Spray tank for a drone: at least 10 L of pesticide or fertiliser, 500 a year. Datum: ground under the machine's centre, x sideways, z up.

- **Supports:** four 12 mm wide lugs carry it at (±154, ±66), z 198, each with an M4 screw from below.
- **Bars:** 18 mm tubes run along y at x ±180, z 193. Hose clips, 1.5 mm thick, sit round them at (180, 82) and (-180, -24).
- **Battery tray on top:** 200 x 184 mm, centred at y -9, underside z 241. M4 at (±52, -70), (±52, 54) and (-74, 108).
- **Underneath, z 92:** pump bracket, M4 at (±52, -70) and (±52, -36), whose nuts and screw ends stand up to z 95 within x ±16, y -85 to -21; flow meter, M3 at (32, 28) and (64, 28).
- **Necks, spin-welded:** filler, 51.6 mm pilot, upward at (0, 220), z 262; outlet, 29.6 mm pilot, downward at (0, 62), z 92.

Batteries weigh 4 kg. Landings reach 5 g. No screw may open a leak path.

Polyethylene resists these liquids and takes spin-welded necks. At 500 a year, rotational moulding gives a closed hollow body in one piece, so I use HDPE with a 2.5 mm wall. The mould parts along the tank's widest line, and the hull's edges are rounded by 6 mm so that powder fills them. The tank shrinks onto the side walls of its pockets, grooves and flutes as it cools, and upright ones would grip the mould. They have 1° of draft, widening downward below the parting line and upward above it. That is 1 mm a side at the mouth of a lug pocket, 55 mm down, and costs about 0.01 L in all. Outward faces such as the scoops at the chin stay upright, since the tank shrinks away from them.

The sides reach x = ±167.5, which clears the bars' faces at 171 by 3.5 mm and the clips on them by 2 mm. Moulded polyethylene varies by about 1%, here 1.7 mm a side, so a large tank still clears the clips by 0.3 mm. Sides at ±169 would add less than 0.1 L, but leave only 0.5 mm at the clips, and a large tank would touch them. Pockets in the sides let the lugs reach in under the tank. The battery deck is sunk 39 mm between two shoulders, which keeps the packs low. The shoulders have no vent, so about 0.7 L of air stays in them and the liquid stands below the packs. I estimate about 12 L inside, of which about 11 L can be filled, to be checked by filling.

Brass inserts take every screw. Their seats are moulded inward as blind, round-ended cups with the wall carried round them, so none reaches the liquid. The pump's four inserts have flush heads. Only the two neck holes, 52 and 30 mm, are cut afterwards. There is no baffle, so slosh needs a flight test.

The part in build123d (millimetres):

```python
"""Tank."""

import functools
from build123d import *

UP = (Align.CENTER, Align.CENTER, Align.MIN)
DOWN = (Align.CENTER, Align.CENTER, Align.MAX)
SIDES = (1, -1)
CROSSBAR_Z = 193
TANK_WALL, TANK_EDGE_R, TANK_RIM_R, TANK_BLEND = 2.5, 6, 4, 3
DRAFT = 0.0175  # 1° as a slope, on the walls that the tank shrinks onto
TANK_X, TANK_Y, TANK_BOTTOM_Z, DECK_Z = 167.5, 177, 92, 241  # a tank 1% large still clears the hose clips at x = 169.5
GIRDLE, CHIN, BILGE = (TANK_X, -90, 184), (106, -TANK_Y, 164), (126, -76, 124)
TANK_FLANK = [BILGE[::2], GIRDLE[::2], (TANK_X, 214), (156, 253), (135, 274), (104, 282)]  # x, z
TANK_NOSE = [(-70, 124), CHIN[1:], (-143, 266), (-84, 282)]  # y, z
SCOOP = (75, 167)  # inner wall and floor of the scoop at each end of the chin
KEEL_FLANK = [(0, TANK_BOTTOM_Z), (74, TANK_BOTTOM_Z), (102, 158), (90, 192), (0, 192)]
KEEL_NOSE = [(-93, TANK_BOTTOM_Z), (-175, 168), (-158, 200)]
SNOUT_X, SNOUT_CORNER = 43, 22
SNOUT_SIDE = [(160, 150), (264, 232), (264, 262), (125, 262), (108, 225), (108, 150)]  # y, z
BAY_X, BAY_FLARE = 104, [(104, -122), (122, -151)]
DECK_GROOVE = (21, 235, 96)  # half width, floor, far end
GROOVE_STEP = (228, -140)  # floor and far end of its deeper mouth
DIMPLE_D, DIMPLES = 4, [(0, -128, DECK_GROOVE[1]), *[(sx * 126, y, 276.3) for sx in SIDES for y in (-20, 20)]]
CHIN_POCKET = (68, -128, 159)  # half width, back wall, ceiling
BELLY_GROOVE = (27, -10, 104)  # half width, far end, ceiling
FLUTE_Y, FLUTE_W, FLUTE_FLOOR = 52, 28, [(161.5, 216), (138, 268)]
CLAMP_Y, CLAMP_POCKET_X, CLAMP_POCKET_W, CLAMP_LUG_T = 66, 140, 28, 5
FILLER_Y, FILLER_Z, FILLER_HOLE = 220, SNOUT_SIDE[2][1], 52
OUTLET_Y, OUTLET_HOLE = 62, 30
INSERT_L = 6
CLAMP_INSERT_X = 154
TRAY_STUDS, TRAY_LOCK = [(sx * 52, y) for sx in SIDES for y in (-70, 54)], (-74, 108)
BRACKET_HOLES = [(sx * 52, y) for sx in SIDES for y in (-70, -36)]
INSERT_HEAD = (8, 0.8)
METER_X, METER_Y, METER_EAR = 48, 28, 16


def under(x, y, z):
    """A place whose z points down."""
    return Location((x, y, z), (180, 0, 0))


def flank(points):
    """Facets along y through a line of (x, z) that runs anticlockwise."""
    return [((a[0], 0, a[1]), (b[1] - a[1], 0, a[0] - b[0])) for a, b in zip(points, points[1:])]


def nose(points):
    """Facets along x through a line of (y, z) that runs clockwise."""
    return [((0, *a), (0, a[1] - b[1], b[0] - a[0])) for a, b in zip(points, points[1:])]


def upright(a, b):
    """An upright facet through two (x, y) that run clockwise."""
    return [((a[0], a[1], 0), (a[1] - b[1], b[0] - a[0], 0))]


def walls(x0=None, x1=None, y0=None, y1=None, z0=None, z1=None):
    ways = [(-1, 0, 0), (1, 0, 0), (0, -1, 0), (0, 1, 0), (0, 0, -1), (0, 0, 1)]
    return [(tuple(abs(w) * at for w in way), way) for at, way in zip((x0, x1, y0, y1, z0, z1), ways) if at is not None]


def drafted(facets, z, way):
    """A hollow's facets, the upright ones leaned about height z: it widens upward where way is 1, downward where it is -1."""
    return [((*p[:2], p[2] or z), (*n[:2], n[2] - way * DRAFT * Vector(n[:2]).length)) for p, n in facets]


def faceted(facets, grow, mirrors=((1, 1), (-1, 1)), edge=TANK_EDGE_R):
    """A convex body with rounded edges, larger all round by grow."""
    planes = {((p[0] * sx, p[1] * sy, p[2]), (n[0] * sx, n[1] * sy, n[2])) for p, n in facets for sx, sy in mirrors}
    with BuildPart() as block:
        Box(620, 620, 620, align=UP)
        for point, way in sorted(planes):
            split(bisect_by=Plane(point, z_dir=way).offset(-edge), keep=Keep.BOTTOM)
        offset(amount=edge + grow, kind=Kind.ARC)
    return block.part


def insert_seats(size):
    """Where the plain brass inserts of a thread size open out of the tank; each z points out of the wall."""
    if size == 4:
        return [*[under(sx * CLAMP_INSERT_X, sy * CLAMP_Y, CROSSBAR_Z + CLAMP_LUG_T) for sx in SIDES for sy in SIDES],
                *[Pos(x, y, DECK_Z) for x, y in (*TRAY_STUDS, TRAY_LOCK)]]
    return [under(METER_X + s * METER_EAR, METER_Y, TANK_BOTTOM_Z) for s in SIDES]


def bracket_seats():
    """Where the headed M4 inserts of the pump bracket open out of the tank."""
    return [under(x, y, TANK_BOTTOM_Z) for x, y in BRACKET_HOLES]


@functools.cache
def tank_form(wall):
    """The closed tank as a solid, smaller all round by wall."""
    all_four = [(sx, sy) for sx in SIDES for sy in SIDES]
    bilge = Plane(Face(Wire.make_polygon([GIRDLE, CHIN, BILGE])))
    hull = flank([(0, TANK_FLANK[0][1]), *TANK_FLANK]) + nose(TANK_NOSE) + upright(GIRDLE, CHIN) + [(GIRDLE, tuple(bilge.z_dir))]
    snout_end = SNOUT_SIDE[1][0]
    snout = nose([SNOUT_SIDE[0], *SNOUT_SIDE[::-1]]) + walls(x1=SNOUT_X) + upright((SNOUT_X - SNOUT_CORNER, snout_end),
            (SNOUT_X, snout_end - SNOUT_CORNER))
    flute = drafted(walls(y0=FLUTE_Y - FLUTE_W / 2, y1=FLUTE_Y + FLUTE_W / 2, z0=FLUTE_FLOOR[0][1]), FLUTE_FLOOR[0][1], 1)
    flute += walls(x0=FLUTE_FLOOR[1][0]) + flank(FLUTE_FLOOR[::-1])
    clamp_pocket = drafted(walls(x0=CLAMP_POCKET_X, y0=CLAMP_Y - CLAMP_POCKET_W / 2, y1=CLAMP_Y + CLAMP_POCKET_W / 2,
                                 z1=CROSSBAR_Z + CLAMP_LUG_T), CROSSBAR_Z + CLAMP_LUG_T, -1)
    scoop = walls(x0=SCOOP[0], y0=SCOOP[1])
    with BuildPart() as bay:
        add(faceted(walls(z0=DECK_Z) + flank([(BAY_X, DECK_Z), (BAY_X + 5, DECK_Z + 45)]), wall, edge=3))
        add(faceted(walls(z0=DECK_Z, y1=BAY_FLARE[0][1] + 10) + drafted(upright(*BAY_FLARE), DECK_Z, 1), wall, edge=3))
    with BuildPart() as groove:
        for floor, end in (DECK_GROOVE[1:], GROOVE_STEP):
            add(faceted(drafted(walls(x1=DECK_GROOVE[0], z0=floor, y1=end), DECK_GROOVE[1], 1), wall, edge=1.5))  # both share their side walls
    hollows = [bay.part, groove.part,
               faceted(drafted(walls(x1=CHIN_POCKET[0], y1=CHIN_POCKET[1], z1=CHIN_POCKET[2]), CHIN_POCKET[2], -1), wall, edge=4),
               faceted(drafted(walls(x1=BELLY_GROOVE[0], y1=BELLY_GROOVE[1], z1=BELLY_GROOVE[2]), BELLY_GROOVE[2], -1), wall, edge=5),
               *[faceted(facets, wall, [side], edge) for facets, edge in ((flute, 4), (clamp_pocket, 3), (scoop, 6)) for side in all_four]]
    with BuildPart() as form:
        add(faceted(hull, -wall, all_four))
        add(faceted(flank(KEEL_FLANK) + nose(KEEL_NOSE), -wall, all_four))
        fillet(form.edges(Select.NEW), TANK_BLEND + wall)
        for hollow in hollows:
            add(hollow, mode=Mode.SUBTRACT)
            fillet(form.edges(Select.NEW), TANK_RIM_R - wall)
        add(faceted(snout, -wall))
        fillet(form.edges(Select.NEW), TANK_BLEND + wall)
        for size, headed in ((3, []), (4, bracket_seats())):  # blind, round-ended seats, so that no insert reaches the liquid
            with BuildPart(mode=Mode.PRIVATE) as boss:
                Cylinder((size + 1) / 2 + wall, INSERT_L + 0.5, align=DOWN)
                with Locations((0, 0, -INSERT_L - 0.5)):
                    Sphere((size + 1) / 2 + wall)
            with Locations(*insert_seats(size), *headed):
                add(boss.part, mode=Mode.SUBTRACT)
            if wall:
                fillet(form.edges(Select.NEW), TANK_RIM_R - wall)
        with Locations(*bracket_seats()):  # the heads lie flush
            Cylinder(INSERT_HEAD[0] / 2, INSERT_HEAD[1], align=DOWN, mode=Mode.SUBTRACT)
        with Locations(*DIMPLES):
            Sphere(DIMPLE_D / 2 + wall, mode=Mode.SUBTRACT)
    return form.part


with BuildPart() as tank:
    add(tank_form(0))
    add(tank_form(TANK_WALL), mode=Mode.SUBTRACT)
    with Locations((0, FILLER_Y, FILLER_Z)):
        Cylinder(FILLER_HOLE / 2, 4 * TANK_WALL, mode=Mode.SUBTRACT)
    with Locations((0, OUTLET_Y, TANK_BOTTOM_Z)):
        Cylinder(OUTLET_HOLE / 2, 4 * TANK_WALL, mode=Mode.SUBTRACT)

result = tank.part
```
